The front of a robotic mower's upper body needs a weatherproof cover that may run under a garden bench with 130 N of push behind it. With x forward from the rear axle, y left and z up from the ground, it can be fastened at (298, ±62, 178) and (398, ±50, 145); it borders the upper body's shell along y ±165 to x 288 and out to (305, ±143), and a keypad cover from there back to x 278 in the middle; a bumper below tops out at z 125 and moves 5 mm each way; on the right a charging holder fills x 190 to 308 and z 143 to 165, and on the left a rain sensor, 24 x 20 mm with a 12 mm spigot, stands at (218, 181) on z 155. Make 20,000 a year.

A wide, thin cover bends most at its nose, so stiffness matters more here than strength. The wall is 2.8 mm of ASA, which stands up to sun, and it is domed. Twelve hexagonal cells of ribs, 24 mm a side and up to 2.3 mm thick, back up the nose; they are about 8 mm deep on the centre line and run out towards the sides.

The foot lies at 134 mm, which leaves 9 mm over the bumper, so the bumper moves freely. On the right the foot rises to 169, 4 mm above the charging holder, under a projecting brow.

A pocket in the left wing seats the rain sensor, with a hole for its spigot. Four bosses take screws from below, so the outside shows none; shared evenly, a level push puts 130 / 4 = 33 N on each. But a bench rail that catches the ridge also presses the hood down, and the flatter the ridge is there, the harder. Without friction that is up to 130 x 43 / 20.5 = 273 N at x 398, where the ridge falls 20.5 mm in 43, 130 x 47 / 13.5 = 453 N at x 353, and 130 x 52 / 8.5 = 795 N at x 304. Even if two bosses took all of the last, about 398 N or 8 N/mm² each, ASA would bear it easily. The ribbed skin between them hasn't been worked out for it, so before the series starts press a first moulding, screwed down, at x 398 with 273 N, and push it with 130 N under a smooth, wet rail at z 189 and at z 200.

CAD program (FreeCAD, mm):

```python
"""Hood."""

import math
import FreeCAD as App
import Part
from FreeCAD import Vector

DRAFT = 1.5
PIN_DRAFT = 0.6
BOSS_D = 8.5
PILOT_D = 3.3
FAR = 600
RIM_Z = 145
SHELF_Z = 178
HOOD_WALL, HOOD_Z, HOOD_BLEND = 2.8, 134, 22
HOOD_HALF = [(20, 200), (315, 200), (352, 195), (388, 175), (419, 144), (439, 108), (450, 70), (453, 0)]
HOOD_FLANK = [(-2, 126), (7, 150), (21, 170), (36, 185), (52, 196), (76, 210.5)]  # (inset, z)
HOOD_RIDGE = [(100, 205), (200, 206), (278, 204.5), (330, 196), (377, 182.5), (420, 162), (450, 143), (475, 123)]
HOOD_CROWN = [13, 13, 13, 22, 30, 31, 26, 20]  # fall from the ridge to 220 aside
HOOD_EDGE_HALF = [(0, 181), (133, 181), (140, 173, 6), (160, 165, 10), (288, 165, 4), (305, 143, 1), (279, 44, 8), (278, 0)]
WING_FOOT = {1: [(-FAR, 169), (133, 169), (170, HOOD_Z, 10), (FAR, HOOD_Z)],
             -1: [(-FAR, 169), (133, 169), (161, 138, 12), (192, 169, 12), (308, 169, 12), (348, 137, 20), (375, HOOD_Z, 40), (FAR, HOOD_Z)]}
BROW, BROW_OUT = [(143, 132), (190, 174.5, 14), (310, 174.5, 14), (360, 132)], 195
RAIN_AT = (218, 181)
RAIN_SIZE = (24, 20)
RAIN_FLOOR = 155
RAIN_SPIGOT_D = 12
HONEYCOMB_X, HONEYCOMB_SIDE, HONEYCOMB_CELLS, HONEYCOMB_DEPTH = 328, 24, (5, 4, 3), 8
HOOD_SCREWS_HALF = [(298, 62, SHELF_Z), (398, 50, RIM_Z)]

XY = App.Rotation()
XZ = App.Rotation(Vector(1, 0, 0), 90)


def mirrored(half):
    """A whole plan from its left half."""
    return [*half, *[(x, -y, *rest) for x, y, *rest in reversed(half) if y]]


def rectangle(x, y, size, r=0):
    return [(x + i * size[0] / 2, y + j * size[1] / 2, r) for i, j in ((-1, -1), (1, -1), (1, 1), (-1, 1))]


def ring_of(count, r, start=0):
    return [(r * math.cos(a), r * math.sin(a)) for a in (math.radians(start + 360 * k / count) for k in range(count))]


def line(a, b):
    return Part.LineSegment(a, b).toShape()


def inset(corners, d):
    """The corners of the outline that runs d further in."""
    spots = [Vector(c[0], c[1], 0) for c in corners]
    hand = math.copysign(1, sum(a.cross(b).z for a, b in zip(spots, spots[1:] + spots[:1])))
    moved = []
    for before, spot, after, corner in zip(spots[-1:] + spots, spots, spots[1:] + spots[:1], corners):
        u, v = (spot - before).normalize(), (after - spot).normalize()
        new = spot + Vector(-u.y - v.y, u.x + v.x, 0) * (hand * d / (1 + u.dot(v)))
        r = corner[2] if len(corner) > 2 else 0
        moved.append((new.x, new.y, r and max(r - math.copysign(1, hand * u.cross(v).z) * d, 0.4)))
    return moved


def outline(corners, d=0):
    """A closed wire of lines and corner arcs."""
    corners = inset(corners, d)
    spots, runs = [Vector(x, y, 0) for x, y, _ in corners], []
    for before, spot, after, (_, _, r) in zip(spots[-1:] + spots, spots, spots[1:] + spots[:1], corners):
        if not r:
            runs.append([spot])
            continue
        u, v = (before - spot).normalize(), (after - spot).normalize()
        half = u.getAngle(v) / 2
        reach = min(r / math.tan(half), 0.49 * (before - spot).Length, 0.49 * (after - spot).Length)
        middle = spot + (u + v).normalize() * (reach * (1 - math.sin(half)) / math.cos(half))
        runs.append([spot + u * reach, middle, spot + v * reach])
    edges = []
    for run, following in zip(runs, runs[1:] + runs[:1]):
        if len(run) > 1:
            edges.append(Part.Arc(*run).toShape())
        edges.append(line(run[-1], following[0]))
    return Part.Wire(edges)


def pad(corners, start, end, d=0, draft=DRAFT, plane=XY):
    """The outline, d further in, drawn from start to end; it narrows toward the end by the draft."""
    first = outline(corners, d)
    first.Placement = App.Placement(plane.multVec(Vector(0, 0, start)), plane)
    if not draft:
        return Part.Face(first).extrude(plane.multVec(Vector(0, 0, end - start)))
    lean = abs(end - start) * math.tan(math.radians(draft))
    last = outline(corners, d + lean)
    last.Placement = App.Placement(plane.multVec(Vector(0, 0, end)), plane)
    return Part.makeLoft([first, last], True, True, False, 8)


def across(corners, d=0, y0=-FAR, y1=FAR, draft=0):
    """A side profile (x, z), drawn across the mower."""
    return pad(corners, -y0, -y1, d, draft, XZ)


def below(line, d=0, y0=-FAR, y1=FAR):
    """All that lies under a line of the side view."""
    return across([*line, (line[-1][0], -FAR), (line[0][0], -FAR)], d, y0, y1)


def peg(x, y, start, end, d, draft=PIN_DRAFT):
    """A round boss or hole, d across at its start; a positive draft narrows it toward the end."""
    base, way, length = Vector(x, y, start), Vector(0, 0, math.copysign(1, end - start)), abs(end - start)
    if not draft:
        return Part.makeCylinder(d / 2, length, base, way)
    return Part.makeCone(d / 2, d / 2 - length * math.tan(math.radians(draft)), length, base, way)


def boss(x, y, face, root, d=BOSS_D):
    """A screw boss, d across at its face and wider toward its root."""
    return peg(x, y, face, root, d, -PIN_DRAFT)


def hole(x, y, start, end, d=PILOT_D):
    return peg(x, y, start, end, d, 0)


def cored(x, y, mouth, floor, d=PILOT_D):
    """A deep hole that a drafted pin forms; it is d across about 8 mm down."""
    return peg(x, y, mouth, floor, d + 0.15, 0.55)


def spline(spots, steps, start, end):
    """A cubic spline through the spots at the parameters in steps, with start and end as its end derivatives."""
    gaps = [0, *[b - a for a, b in zip(steps, steps[1:])], 0]
    rows = [(spots[0] + start * (gaps[1] / 3), 0)]
    for i in range(1, len(spots) - 1):
        h0, h1, h2, h3 = gaps[i - 1:i + 3]
        a = h2 ** 2 / ((h1 + h2) * (h0 + h1 + h2))
        c = h1 ** 2 / ((h1 + h2) * (h1 + h2 + h3))
        known, share = rows[-1]
        pivot = 1 - a - c - a * share
        rows.append(((spots[i] - known * a) * (1 / pivot), c / pivot))
    poles = [spots[-1], spots[-1] - end * (gaps[-2] / 3)]
    for known, share in reversed(rows):
        poles.append(known - poles[-1] * share)
    poles.append(spots[0])
    poles.reverse()
    curve = Part.BSplineCurve()
    curve.buildFromPolesMultsKnots(poles, [4] + [1] * (len(steps) - 2) + [4], steps, False, 3)
    return curve.toShape()


def bow(half, d, z):
    """A plan with straight flanks and a smooth nose, d further in, at height z."""
    given = [Vector(x, y, 0) for x, y in mirrored(half)[1:-1]]
    steps = [0.0]
    for a, b in zip(given, given[1:]):
        steps.append(steps[-1] + (b - a).Length)
    spots = [Vector(x, y, z) for x, y, _ in inset(mirrored(half), d)]
    for end, flank in ((0, 1), (-1, -2)):
        spots[end] = Vector(half[0][0] + d, spots[end].y, z)
        spots[flank] = Vector(half[1][0], spots[end].y, z)
    nose = spline(spots[1:-1], steps, Vector(1, 0, 0), Vector(-1, 0, 0))
    return Part.Wire([line(spots[0], spots[1]), nose, line(spots[-2], spots[-1]), line(spots[-1], spots[0])])


def bowl(half, levels):
    """A loft through one such plan at several (inset, z)."""
    return Part.makeLoft([bow(half, d, z) for d, z in levels], True, False, False, 8)


def offset_line(line, d):
    """An open line, moved by d to its right."""
    spots = [Vector(x, y, 0) for x, y in line]
    ways = [(b - a).normalize() for a, b in zip(spots, spots[1:])]
    return [(p.x + d * (u.y + v.y) / (1 + u.dot(v)), p.y - d * (u.x + v.x) / (1 + u.dot(v))) for p, u, v in zip(spots, ways[:1] + ways, ways + ways[-1:])]


def within(body, solids):
    """The parts of these solids that lie in the body."""
    return [part for solid in solids for part in body.common(solid).Solids]


def hood_crown(d=0):
    crowns = []
    for (x, z), fall in zip(offset_line(HOOD_RIDGE, d), HOOD_CROWN):
        corners = [Vector(x, 220, z - fall), Vector(x, 220, 60), Vector(x, -220, 60), Vector(x, -220, z - fall)]
        arc = Part.Arc(corners[3], Vector(x, 0, z), corners[0]).toShape()
        crowns.append(Part.Wire([arc, *[line(a, b) for a, b in zip(corners, corners[1:])]]))
    return Part.makeLoft(crowns, True, False, False, 8)


def hood_body(d=0):
    body = bowl(HOOD_HALF, offset_line(HOOD_FLANK, d)).common(hood_crown(d)).Solids[0]
    crown = max(body.Faces, key=lambda f: f.CenterOfMass.z)
    body = body.makeFillet(HOOD_BLEND - d, [e for e in crown.Edges if e.CenterOfMass.x > 150])
    brow = across(BROW, d, -BROW_OUT - 2, -150, -9).common(pad(rectangle(250, 0, (300, 2 * BROW_OUT + 2.4)), 130, 190, d))
    body = body.fuse(brow).removeSplitter()
    return body.cut(pad(rectangle(*RAIN_AT, RAIN_SIZE, 9), 200, RAIN_FLOOR - d, -d - 1))


def hood_parting():
    return [below(WING_FOOT[side], 0, 0, side * FAR) for side in (1, -1)]


def honeycomb():
    """The ribs that stiffen the nose."""
    middles = [(HONEYCOMB_X + 1.5 * HONEYCOMB_SIDE * column, (row - (count - 1) / 2) * HONEYCOMB_SIDE * math.sqrt(3)) for column, count in enumerate(HONEYCOMB_CELLS) for row in range(count)]
    cells = [[(x + u, y + v) for u, v in ring_of(6, HONEYCOMB_SIDE)] for x, y in middles]
    blocks = [pad(cell, 204, 140, -1.2, PIN_DRAFT) for cell in cells]
    comb = blocks[0].multiFuse(blocks[1:]).removeSplitter()
    comb = comb.cut([pad(cell, 204, 140, 1.2, -PIN_DRAFT) for cell in cells])
    return comb.cut(below([(x, z - HOOD_WALL - HONEYCOMB_DEPTH) for x, z in HOOD_RIDGE]))


def make_hood():
    hood = hood_body()
    hood = hood.cut(hood_body(HOOD_WALL).cut(honeycomb()))
    hood = hood.cut(pad(mirrored(HOOD_EDGE_HALF), 215, 160, -1.4, 3))
    hood = hood.cut(hood_parting())
    hood = hood.multiFuse(within(hood_crown(1), [boss(x, y, z, 215) for x, y, z in mirrored(HOOD_SCREWS_HALF)]))
    hood = hood.cut(within(hood_crown(2.2), [cored(x, y, z, 215) for x, y, z in mirrored(HOOD_SCREWS_HALF)]))
    hood = hood.cut(hole(*RAIN_AT, RAIN_FLOOR + 1, RAIN_FLOOR - 5, RAIN_SPIGOT_D))
    return hood.removeSplitter()


result = make_hood()
Part.show(result)
```
